Glare and falling water spoil the picture of our outdoor cameras, so each needs a roof over its round housing. Two on a robot, 120 a year.

Datum is the housing's axis, with z forward from the tilt shaft. The housing is 120 mm across, from z = −127 to its front face at z = 112, where the window is. Two posts with M5 threads stand on it in one line, at z = −60 and 70, with their tops 71.7 from the axis.

The shaft's hub, 40 mm across, enters the housing at z = 0, 102° round from the line of posts. Depending on the side of the robot it comes from the left or the right, and one shape should serve both. The column's skin is 100 from the axis.

The air gap round the housing should stay open. It shakes with the tracks, and people brush past it.

A single curved sheet is enough: stainless 304, 1.5 mm thick, laser-cut, rolled to an inside radius of 72 mm and polished. That keeps 12 mm of air over the housing, and the posts' tops touch the sheet.

It spans 166°, or 83° to each side. The hub covers 16° either side of its centre at this radius, so it begins at 86°. That leaves about 3.4 mm, and since the sheet is symmetrical it fits left and right.

Lengthwise it runs from z = −146 to 150, past the housing by 19 mm behind and 38 in front. The front is a visor: full length near the crown, cut back in two slants to the housing's face at the lower edges. It shelters the window from above, where the water comes from.

Two 5.5 mm holes on the crown take the screws. The edges of its outline are broken by 0.2 mm for the hands that brush past. That alone wouldn't blunt a square corner, and such a point of 1.5 mm sheet can scratch a hand or catch a sleeve, so the two rear corners are rounded to a radius of 5 mm in the laser cut.

CAD program (build123d, mm):

```python
"""Sun shade. z runs forward, x up through its crown."""

from math import cos, radians, sin
from build123d import *

EYE_FRONT = 112
EYE_L = 226
BEZEL_T = 10
SHADE_R = 72
SHADE_T = 1.5
SHADE_ARC = 166
SHADE_CORNER_R = 5  # a square corner would scratch those who brush past
SHADE_POSTS = (-60, 70)
VISOR = [(SHADE_ARC / 2, 0), (55, 24), (25, 38)]
EDGE_BREAK, RELIEF_L = 0.2, 5  # the chamfer on cut edges, and the length up to which an edge stays square
CLEAR = {3: 3.4, 4: 4.5, 5: 5.5, 6: 6.6, 8: 9, 10: 11, 12: 13.5, 16: 18}
X = Vector(1, 0, 0)
Z = Vector(0, 0, 1)
ABOVE = (Align.CENTER, Align.CENTER, Align.MIN)


def put(at, z=Z, x=None):
    """A place with its z axis along z."""
    return Plane(at, x_dir=x, z_dir=z).location


def outline(points, plane=Plane.XY, radius=0):
    """A sketch of a polygon, with rounded corners if a radius is given."""
    with BuildSketch(plane) as sketch:
        with BuildLine():
            Polyline(*points, close=True)
        make_face()
        if radius:
            fillet(sketch.vertices(), radius)
    return sketch.sketch


def oblong(length, width, x=0, y=0):
    return [(x + a * length / 2, y + b * width / 2) for a, b in ((-1, -1), (1, -1), (1, 1), (-1, 1))]


def drill(places, way, d, depth):
    """Holes that start at the places and run along way."""
    with Locations(*[put(at, way) for at in places]):
        Cylinder(d / 2, depth, align=ABOVE, mode=Mode.SUBTRACT)


def ray(angle):
    return Vector(cos(angle), sin(angle))


def break_edges(sheet, thickness, edge, spared=()):
    """Chamfers the outline and the cut-outs on both skins of a sheet, but for round holes, short edges and the lines spared; an edge of 0 leaves it as the laser cuts it."""
    if edge:
        skins = sheet.faces().filter_by(lambda face: 2 * face.area > thickness * face.outer_wire().length)
        folds = sheet.faces().filter_by(GeomType.CYLINDER).edges().filter_by(GeomType.LINE) & skins.filter_by(GeomType.PLANE).edges()
        chamfer([line for line in skins.edges() if line not in [*folds, *spared] and not line.is_closed and line.length > RELIEF_L], edge)


edge = EDGE_BREAK

rear, front = EYE_FRONT - BEZEL_T - EYE_L - 22, EYE_FRONT + VISOR[-1][1]
with BuildPart() as shade:
    revolve(Rot(Z=-SHADE_ARC / 2) * outline(oblong(SHADE_T, front - rear, SHADE_R + SHADE_T / 2, (rear + front) / 2), Plane.XZ), Axis.Z, SHADE_ARC)
    for side in (-1, 1):  # the visor's corners are cut back
        corners = [ray(radians(side * a)) * SHADE_R + Z * (EYE_FRONT + z) for a, z in VISOR]
        for a, b in zip(corners, corners[1:]):
            split(bisect_by=Plane(a, z_dir=(b - a).cross((a + b).project_to_plane(Plane.XY)) * side), keep=Keep.BOTTOM)
    drill([(SHADE_R - 1, 0, z) for z in SHADE_POSTS], X, CLEAR[5], 4)
    fillet(shade.faces().sort_by(Axis.Z)[0].edges().filter_by(GeomType.LINE), SHADE_CORNER_R)  # the two rear corners
    if edge:  # the cuts beside the visor's peak are broken last
        peak = lambda line: line.geom_type == GeomType.ELLIPSE and line.length > RELIEF_L and line.center().Z > EYE_FRONT + VISOR[1][1]
        break_edges(shade, SHADE_T, edge, shade.edges().filter_by(peak))
        chamfer(shade.edges().filter_by(peak), edge)

result = shade.part
```
